- This part seats a removable cabin on a boat's foredeck and keeps deck water away from what is inside.
- Datum: deck surface at the mast axis, y positive aft.
- Cabin: footprint x = ±30, y = -67 to 20 mm. The opening in its floor is x = ±22, y = -54 to 15 mm.
- An edge trim 1.5 mm high runs under the cabin's front corners.
- Two M3 screws enter from astern at x = ±17.7, z = 28 mm. The cabin bears on this part at y = 15 mm.
- Cable hole in the deck: 28 x 16 mm, centred at y = 3 mm.
- A satellite receiver, 28 x 28 mm, lies flat, centred at y = -34 mm, clear of any water.
- Worst load: a hand pulls the mast aft with 20 N, 164 mm above the deck, which is about 61 N on each screw.
- The deck is ASA. 2 a year.

A 1.5 mm flange lifts the cabin level with the trim. Inside it a rim 12 mm high and 2 mm thick stands in the cabin's floor opening with 0.3 mm of play at front and sides, locates it and stops deck water. A second upstand, also 12 mm, surrounds the cable hole. Two ribs of the same height carry the receiver.

The screws sit high, so two posts of 8 x 9 mm rise to 33 mm, each with a Ø4 x 8 mm hole for a threaded insert. A pull of 61 N, 16 mm above the rim, bends a post with 0.98 N·m, about 9 MPa. The piece is printed upright and this stress pulls its layers apart, so a triangular brace runs 30 mm forward from each post along the rim.

ASA bonds to the ASA deck and stands sunlight. Printing makes flange, walls, ribs and posts as one piece, solid, with the flange on the bed.

CAD program (build123d, mm):

```python
"""Cabin coaming. A flange that lifts the cabin over the trim, a rim that keeps deck water out, an upstand round the cable well, and two braced posts for the cabin's screws."""

import math
from build123d import *

THIN = 2
BOND = 0.1  # added to the well's upstand, so that it runs into the rim
FOREDECK_Z = 139  # deck surface; this level and CABIN_SCREW_Z count from the tips of the boat's skegs, the part's own z from the deck
TRIM_T = 1.5
WELL_Y, WELL_W, WELL_L = 3, 28, 16  # the cable hole; the posts narrow it to 27.4, and the largest plug is 18 x 8
CABIN_X = 30
CABIN_FOOT_Y = -67
CABIN_BACK_Y = 20
SILL_X = 22
SILL_Y0 = -54
SILL_Y1 = 15
COAMING_H, COAMING_PLAY, COAMING_POST_W, COAMING_POST_L = 12, 0.3, 8, 9
CABIN_SCREW_X, CABIN_SCREW_Z = SILL_X - COAMING_PLAY - COAMING_POST_W / 2, 167  # the screws enter from astern
GPS_Y, GPS_RIB_W, GPS_RIB_PITCH = -34, 4, 18  # the receiver lies on two ribs, clear of the cabin's floor


def turn_at(a, b, c):
    """The angle by which the way a, b, c turns to the right."""
    before, after = math.atan2(b[1] - a[1], b[0] - a[0]), math.atan2(c[1] - b[1], c[0] - b[0])
    return (before - after + math.pi) % (2 * math.pi) - math.pi


def inset(corners, by, closed=True):
    """The same outline, moved to the right of its way."""
    out, last = [], len(corners) - 1
    for k, (x, y, r) in enumerate(corners):
        a, c = corners[k - 1], corners[(k + 1) % len(corners)]
        first = k == 0 and not closed
        turn = turn_at(a, (x, y), c) if closed or 0 < k < last else 0
        way = math.atan2(c[1] - y, c[0] - x) if first else math.atan2(y - a[1], x - a[0]) - turn / 2
        reach = by / math.cos(turn / 2)
        out.append((x + reach * math.sin(way), y - reach * math.cos(way), max(r - math.copysign(1, turn) * by, 0) if r else 0))
    return out


def outline(corners):
    """The face inside the corners, each rounded to its radius."""
    ends, edges = [], []
    for k, (x, y, r) in enumerate(corners):
        a, b, c = Vector(corners[k - 1][:2]), Vector(x, y), Vector(corners[(k + 1) % len(corners)][:2])
        reach = r * math.tan(abs(turn_at(tuple(a), (x, y), tuple(c))) / 2)
        ends.append((b + (a - b).normalized() * reach, b + (c - b).normalized() * reach, b - a))
    for k, (start, end, way) in enumerate(ends):
        edges.append(Edge.make_line(ends[k - 1][1], start))
        if corners[k][2]:
            edges.append(Edge.make_tangent_arc(start, way, end))
    face = Face(Wire(edges))
    return face if face.normal_at().Z > 0 else -face


def across(y):
    """An upright plane across the boat: x to port, y up, its normal toward the bow."""
    return Plane.XZ.offset(-y)


SILL_WINDOW = [(-SILL_X, SILL_Y0, 3), (-SILL_X, SILL_Y1, 0), (SILL_X, SILL_Y1, 0), (SILL_X, SILL_Y0, 3)]

half, front, back = CABIN_X - 0.5, CABIN_FOOT_Y + 3, CABIN_BACK_Y - 0.5
rim = [(x, y + COAMING_PLAY * (y > 0), r) for x, y, r in inset(SILL_WINDOW, COAMING_PLAY)]
screw, post_y = CABIN_SCREW_Z - FOREDECK_Z, SILL_Y1 - COAMING_POST_L
brace = outline([(post_y - 30, COAMING_H, 0), (post_y, screw + 5, 0), (post_y, COAMING_H, 0)])
with BuildPart() as coaming:
    extrude(outline([(-half, front, 8), (-half, back, 1), (half, back, 1), (half, front, 8)]), TRIM_T)
    extrude(outline(rim), COAMING_H)
    extrude(outline(inset(rim, THIN)), COAMING_H, mode=Mode.SUBTRACT)
    with BuildSketch():
        with Locations((0, WELL_Y)):
            Rectangle(2 * SILL_X - THIN, WELL_L + 2 * THIN + BOND)
            RectangleRounded(WELL_W, WELL_L, 2, mode=Mode.SUBTRACT)
        with Locations((0, GPS_Y)), GridLocations(1, GPS_RIB_PITCH, 1, 2):
            Rectangle(2 * SILL_X - THIN, GPS_RIB_W)
    extrude(amount=COAMING_H)
    for s in (1, -1):
        extrude(Plane.YZ.offset(s * (SILL_X - COAMING_PLAY - THIN / 2)) * brace, THIN / 2, both=True)
        with Locations((s * CABIN_SCREW_X, SILL_Y1)):
            Box(COAMING_POST_W, COAMING_POST_L, screw + 5, align=(Align.CENTER, Align.MAX, Align.MIN))
        with Locations(across(SILL_Y1) * Pos(s * CABIN_SCREW_X, screw)):
            Hole(2, 8)  # M3 insert

result = coaming.part
```
